A control cable 10 mm thick runs from the cabinet of a rail transfer car to a junction box at each end, behind the side skirt. It needs protection on the way, and must be replaceable without opening the frame.

Along the car, measured from its middle, three ribs of 10 mm plate stand centred at 600, 1050 and 1750. Each has a hole of 34.4 in line with the others. The cabinet's cable gland ends at 537, and the cable needs free length there to bend. Beyond the last rib it turns inward at 1820.

Grit and welding spatter are about, and plastic end bushes will be pushed in. Two per car, 24 a year.

Steel tube 34 x 2 in S235 slides through all three ribs with 0.4 mm of play and can be welded to them. Plastic pipe would need clips, and would not survive the welding nearby. The 30 mm bore leaves a 10 mm cable plenty of room, so a new one can be pulled through.

The tube is 1190 long, from 580 to 1770. Each end stands 15 mm past the face of its rib. That gives the weld a land and keeps its heat and spatter off the mouth, where the bush goes.

At the cabinet end about 40 mm stay free between tube and gland. At the far end 50 mm remain for the cable's turn. Both ends are sawn square; nothing else is machined.

CAD program (CadQuery, mm):

```python
"""Conduit. It stands along z, with its cabinet end, 580 from the car's middle, on z = 0."""

import cadquery as cq

BAY = 700
CABINET_RIB_X = 600
CONDUIT_D = 34
CONDUIT_T = 2
CONDUIT_OVER = 20
BEAM_X = [(k - 2.5) * BAY for k in range(6)]
CONDUIT_ENDS = (CABINET_RIB_X - CONDUIT_OVER, BEAM_X[5] + CONDUIT_OVER)

tube = (
    cq.Workplane("XY")
    .circle(CONDUIT_D / 2)
    .circle(CONDUIT_D / 2 - CONDUIT_T)
    .extrude(CONDUIT_ENDS[1] - CONDUIT_ENDS[0])
)

result = tube
```
